For a robot's elbow; the arm carries it, so weight counts. Datum: elbow axis; x forward, z up, mm.

- Below: iron deck at z 110, six M16 at x −28, 16, 60 and y ±74; two 8 mm pins at x 38, y ±48.
- Front, x 85: roll reducer on the axis z 250; spigot 200, 80 long, sixteen M8 on 236.
- Same axis: bearing 60 × 95 × 18 at x −100 to −82, still tight at 70 °C.
- Behind, x −100: gear case, its gear room y ±127, z −22 to 331; M8 at (y, z) ±45, −43; ±122, 260; ±72, 334; screws from the front at ±58, 56 and ±122, 132; two 8 mm pins at ±100, 297.
- Idler stud: 25 diameter, z 122.5.
- Brackets: top z 385, four M8 on 100 × 70; sides y ±131, z 242, four M8 on 104 × 100.
- Load: 120 kg, 1,660 ahead of the front face, plus a 142 kg forearm; roll torque 1,900 N m.
- It holds grease. 1,500 a year.

Weight points to aluminium, and the closed grease room to a casting. A356 in sand, round one core, suits 1,500 a year.

The main body is a drum, 264 mm across at the rear, in line with the roll axis, so the forearm's bending runs into a round section. A foot carries it down to the deck. The rear flange, 16 mm thick, spreads to cover the whole gear room and reaches below the elbow axis.

Reducer spigot and bearing must share an axis. The bearing's seat runs right through the rear wall, so both are cut in one set-up while the housing lies on its milled joint face. The seat is 0.06 mm under 95 mm: aluminium grows about 0.05 mm more than the steel ring over 50 K, so the ring stays held.

Threads in aluminium go deep: 36 mm for M16 and 22 mm for the reducer's M8. The idler's stud has a bored seat of its own, which sets the gears' centre distance.

CAD program (CadQuery, mm):

```python
"""Elbow housing."""

import math
import cadquery as cq

FOREARM_Z = 250
DRAFT, STOCK, LEAD = 1, 3, 0.8  # pattern draft, machining stock, lead-in chamfer
PITCHES = {5: 0.8, 6: 1, 8: 1.25, 10: 1.5, 12: 1.75, 16: 2, 20: 2.5}
CLEAR = {5: 5.5, 6: 6.6, 8: 9, 10: 11, 12: 13.5, 16: 17.5, 20: 22}
REAM_STOCK = 0.3
CLAMP_HOLE = 8.5  # holds a casting on its machining fixture


def facing(x_dir, z_dir):
    return lambda x=0, y=0, z=0: cq.Workplane(cq.Plane((x, y, z), x_dir, z_dir))


up, down = facing((1, 0, 0), (0, 0, 1)), facing((1, 0, 0), (0, 0, -1))
right, left = facing((1, 0, 0), (0, -1, 0)), facing((1, 0, 0), (0, 1, 0))
front, rear = facing((0, 1, 0), (1, 0, 0)), facing((0, -1, 0), (-1, 0, 0))
SIDES = ((right, -1), (left, 1))
AXIS = [(0, 0)]


def polar(r, degrees):
    return r * math.cos(math.radians(degrees)), r * math.sin(math.radians(degrees))


def ring(d, count, first=0.5):
    return [polar(d / 2, 360 * (k + first) / count) for k in range(count)]


def grid(length, width):
    return [(a * length / 2, b * width / 2) for a in (-1, 1) for b in (-1, 1)]


def oblong(u0, u1, v0, v1, r=0):
    return [(u0, v0, r), (u1, v0, r), (u1, v1, r), (u0, v1, r)]


def outline(workplane, points):
    """A closed wire from corners (u, v), each with its rounding if it has one."""
    points = [(*p, 0)[:3] for p in points]
    neighbours = zip(points[-1:] + points, points, points[1:] + points[:1])
    for k, (before, (u, v, r), after) in enumerate(neighbours):
        at = cq.Vector(u, v)
        arc = [at]
        if r:
            a = (cq.Vector(*before[:2]) - at).normalized()
            b = (cq.Vector(*after[:2]) - at).normalized()
            half, inward = a.getAngle(b) / 2, (a + b).normalized()
            centre = at + inward * (r / math.sin(half))
            arc = [at + a * (r / math.tan(half)), centre - inward * r, at + b * (r / math.tan(half))]
        start, *rest = [(p.x, p.y) for p in arc]
        workplane = workplane.lineTo(*start) if k else workplane.moveTo(*start)
        if rest:
            workplane = workplane.threePointArc(*rest)
    return workplane.close()


def spun(place, profile, points=AXIS):
    """Corners (radius, z) turned about the normal of a workplane, at each of its points."""
    body = outline(cq.Workplane("XZ"), profile).revolve(360, (0, 0, 0), (0, 1, 0)).val()
    return place.pushPoints(points).eachpoint(lambda loc: body.moved(loc), True)


def dimples(place, points, d, depth, corner=3):
    return spun(place, [(0, -depth), (d / 2, -depth, corner), (d / 2 + 0.15 * (depth + 10), 10), (0, 10)], points)


def alloy_seat(d):
    """A bearing's seat in aluminium: it is still tight at 70 C."""
    return d - round(0.00065 * d, 2)


def flat(place, length, width, height):
    return place.rect(length, width).extrude(height)


def seat(place, d, height, mouth):
    r = d / 2
    return spun(place, [(0, 0), (r, 0), (r, mouth - LEAD), (r + LEAD, mouth), (r + LEAD, height), (0, height)])


def holes(place, points, d, depth, kind="drill", sink=(0, 0), fine=0):
    r, (sink_d, sunk) = d / 2, sink
    pitch = fine or PITCHES.get(d, 0)
    core = r - {"tap": pitch, "ream": REAM_STOCK, "drill": 0}[kind] / 2
    deep = depth + {"tap": 3 * pitch, "ream": 0.6, "drill": 0}[kind]
    mouth = [(0, 0.5), (sink_d / 2, 0.5), (sink_d / 2, -sunk), (r, -sunk)] if sunk else [(0, 0.5), (r, 0.5)]
    sized = [(r, -depth), (core, -depth)] if kind != "drill" else []
    return spun(place, mouth + sized + [(core, -deep), (0, -deep - 0.6 * core)], points)


def port(place, depth, points=AXIS):
    """For a taper plug DIN 906 M10 x 1."""
    return holes(place, points, 10, depth, "tap", fine=1)


def pin_holes(place, points):
    return holes(place, points, 8, 13, "ream")


J4_RV_SPIGOT, J4_RV_BOLTS = 200, ring(236, 16, 0)
DECK_Z = 110
DECK_BOLTS = [(x, y) for x in (-28, 16, 60) for y in (-74, 74)]
DECK_DOWELS = [(38, -48), (38, 48)]
HOUSING_REAR, HOUSING_FRONT, HOUSING_SIDE, HOUSING_TOP = -100, 85, 131, 385
ROLL_IDLER_Z = 122.5
CASE_FLANGE = [(69, -54, 14), (69, 95, 6), (139, 95, 14), (139, 270, 20), (78, 358, 30),
               (-78, 358, 30), (-139, 270, 20), (-139, 95, 14), (-69, 95, 6), (-69, -54, 14)]
CASE_BOLTS = [(side * y, z) for y, z in ((45, -43), (122, 260), (72, 334)) for side in (-1, 1)]
SUMP_BOLTS = [(side * y, z) for y, z in ((58, 56), (122, 132)) for side in (-1, 1)]
CASE_DOWELS, CASE_GREASE_WAYS = [(-100, 297), (100, 297)], [(-60, 190), (60, 190), (-40, 305), (40, 305)]
SIDE_PLATE_BOLTS, DRESS_BOLTS = grid(104, 100), grid(100, 70)
SLEEVE_BEARING, STUD_D = (60, 95, 18), 25

# casting
low, high = HOUSING_REAR - STOCK, HOUSING_FRONT + STOCK

barrel = front(low, 0, FOREARM_Z).circle(132).extrude(high - low, taper=DRAFT)
flange = (
    outline(front(low), CASE_FLANGE)
    .extrude(HOUSING_REAR + 16 - low, taper=DRAFT)
    .faces(">X").edges().fillet(3)
)
deck = outline(front(low), oblong(-92, 92, DECK_Z - 6, 180, 10)).extrude(high - 10 - low, taper=DRAFT)
top = (
    outline(front(low), oblong(-56, 56, 340, HOUSING_TOP + 5, 10))
    .extrude(high - 10 - low, taper=DRAFT)
    .faces(">X").edges().fillet(4)
)
cheeks = (
    outline(front(low), oblong(-HOUSING_SIDE - 6, HOUSING_SIDE + 6, FOREARM_Z - 76, FOREARM_Z + 60, 10))
    .extrude(high - 16 - low, taper=DRAFT)
    .faces(">X").edges().fillet(4)
)
skin = (
    barrel.union(flange).union(deck).union(top).union(cheeks)
    .cut(dimples(rear(HOUSING_REAR), CASE_GREASE_WAYS, 18, 6))
)
room = spun(front(z=FOREARM_Z), [(0, low - 35), (41, low - 35), (43, low), (43, -78), (106, -78, 12), (112, 40, 8),
                                 (97, 55), (97, high), (96.8, high + 2), (0, high + 2)])
piece = skin.cut(room)

# seats
piece = (
    piece
    .cut(flat(rear(HOUSING_REAR, 0, 170), 300, 470, STOCK + 1))
    .cut(seat(rear(HOUSING_REAR + 23, 0, FOREARM_Z), alloy_seat(SLEEVE_BEARING[1]), 24, mouth=23))  # bored through from the reducer's side
    .cut(seat(rear(HOUSING_REAR + 8, 0, ROLL_IDLER_Z), STUD_D, 9, mouth=8))
    .cut(flat(front(HOUSING_FRONT, 0, FOREARM_Z), 300, 310, STOCK + 1))
    .cut(seat(front(HOUSING_FRONT - 36, 0, FOREARM_Z), J4_RV_SPIGOT, 37, mouth=36))
    .cut(flat(down(15, 0, DECK_Z), 152, 200, 8))
    .cut(flat(up(0, 0, HOUSING_TOP), 220, 130, 8))
)
for face, side in SIDES:
    piece = piece.cut(flat(face(8, side * HOUSING_SIDE, FOREARM_Z - 8), 170, 150, 8))

# holes
piece = (
    piece
    .cut(holes(rear(HOUSING_REAR), CASE_BOLTS, 8, 20, "tap"))
    .cut(holes(rear(HOUSING_REAR + 8, 0, ROLL_IDLER_Z), AXIS, 8, 18, "tap"))
    .cut(holes(front(HOUSING_FRONT, 0, FOREARM_Z), J4_RV_BOLTS, 8, 22, "tap"))
    .cut(holes(down(z=DECK_Z), DECK_BOLTS, 16, 36, "tap"))
    .cut(holes(up(z=HOUSING_TOP), DRESS_BOLTS, 8, 16, "tap"))
)
for face, side in SIDES:
    piece = piece.cut(holes(face(0, side * HOUSING_SIDE, FOREARM_Z - 8), SIDE_PLATE_BOLTS, 8, 14, "tap"))
piece = (
    piece
    .cut(pin_holes(rear(HOUSING_REAR), CASE_DOWELS))
    .cut(pin_holes(down(z=DECK_Z), DECK_DOWELS))
    .cut(holes(front(HOUSING_REAR + 16), SUMP_BOLTS, CLEAR[8], 21, sink=(18, 2)))
    .cut(port(facing((1, 0, 0), (0, 1, 1))(20, 0, FOREARM_Z).workplane(offset=130), 24))
    .cut(holes(rear(HOUSING_REAR + 6), CASE_GREASE_WAYS, CLAMP_HOLE, 20))
)

result = piece
```
